Above a bottle table, a flat bar hangs under a fixed bridge and has to stay 10 mm below it while still being set to any angle before it is clamped. One M6 screw passes down through a 6.6 mm hole in the bridge into a thread in the bar, which is 26 mm wide, and pulls the two together with about 6 kN; this part keeps them apart round that screw. Twelve are needed a year, and the table is wiped daily.

A short sleeve round the screw keeps the gap and lets the bar turn until the screw is tightened. I saw it from stainless tube, 12 mm outside with a 2.5 mm wall, and face it to 10 mm.

The 7 mm bore drops over the M6 screw with 0.5 mm all round. The ring has 75 mm² of section, so 6 kN presses it with 80 MPa, well below the yield of 304. At 12 mm across it stays inside the 26 mm bar and leaves no ledge beyond it. Square ends matter most here: they keep the bar level.

CAD program (build123d, mm):

```python
"""Swing spacer."""

from build123d import *

BRIDGE_T = 8
SWING_DROP = 18
UP = (Align.CENTER, Align.CENTER, Align.MIN)
CUT = Mode.SUBTRACT


def level(z, points):
    return [(x, y, z) for x, y in points]


def round_bar(d, z0, z1, at=((0, 0),), mode=Mode.ADD):
    with Locations(*level(min(z0, z1), at)):
        Cylinder(d / 2, abs(z1 - z0), align=UP, mode=mode)


d = 12
wall = 2.5
length = SWING_DROP - BRIDGE_T

with BuildPart() as tube:
    round_bar(d, 0, length)
    round_bar(d - 2 * wall, 0, length, mode=CUT)

result = tube.part
```
